- Keeps the contact fingers of a plug-in tulip evenly spaced and in line. Each tulip of the breaker has two of these, and there are six tulips: 18,000 a year.
- Datum: the tulip's axis and mouth. Thirty copper fingers, each 2.5 mm thick, stand round the axis in 15 pairs, 24° apart.
- Each finger has two notches in its inner edge, 2.2 mm wide, centred 23 and 31 mm behind the mouth. They run from 28 to 31.8 mm off the axis. The fingers' backs lie at 38 mm.
- A fixed stud, 49 mm round, enters 15 to 25 mm and spreads the fingers by 0.5 mm each.
- Ring springs round the fingers supply the contact force, all of which must reach the stud and the arm.
- The fingers carry 1250 A at 50 Hz through the part, in a dusty and sometimes damp room.

At 18,000 a year a flat ring with slots is a stamping. It is 2 mm thick, which leaves 0.2 mm of play in the fingers' notches.

The 1250 A runs in the fingers, outside the ring's closed band and between its teeth, where the alternating field would heat ordinary magnetic steel. Stainless 304 is almost non-magnetic, and it needs no plating against damp.

- **Slots:** 15, each 5.3 mm wide for a pair of fingers measuring 5 mm. The pairs stay apart but can still move outward.
- **Slot floor:** 31 mm off the axis, while the notches end at 31.8 mm. Once a stud is in, this gap keeps the fingers off the carrier, so the springs press them on stud and arm.
- **Hole:** 54 mm. A stud that enters 25 mm passes through the front carrier, and has 2.5 mm of room all round.
- **Outside:** 75 mm across, 0.5 mm inside the fingers' backs, with rounded corners.

The outer 3 mm of the band between hole and slots sits in the notches and keeps the fingers level with each other.

The part in build123d (millimetres):

```python
"""Finger carrier. Two of them keep the pairs of fingers apart and in line.
The tulip's axis is z, and its mouth lies toward +z: z = 0 is 24 behind the mouth for the front carrier, 32 for the rear one."""

from math import hypot
from build123d import *

STUD_R = 24.5  # the cubicle's fixed contact 49
FINGER_T = 2.5
FINGER_PAIRS = 15
GARTER_R = 37.5
CARRIER_T = 2
CARRIER_ROOT_R = 31
CUT = Mode.SUBTRACT

with BuildPart() as part:
    with BuildSketch() as sketch:
        Circle(GARTER_R)
        with PolarLocations(CARRIER_ROOT_R + 5, FINGER_PAIRS):
            RectangleRounded(10, 2 * FINGER_T + 0.3, 0.5, mode=CUT)
        fillet([v for v in sketch.vertices() if hypot(v.X, v.Y) > GARTER_R - 0.1], 1)
        Circle(STUD_R + 2.5, mode=CUT)
    extrude(amount=CARRIER_T)

result = part.part
```
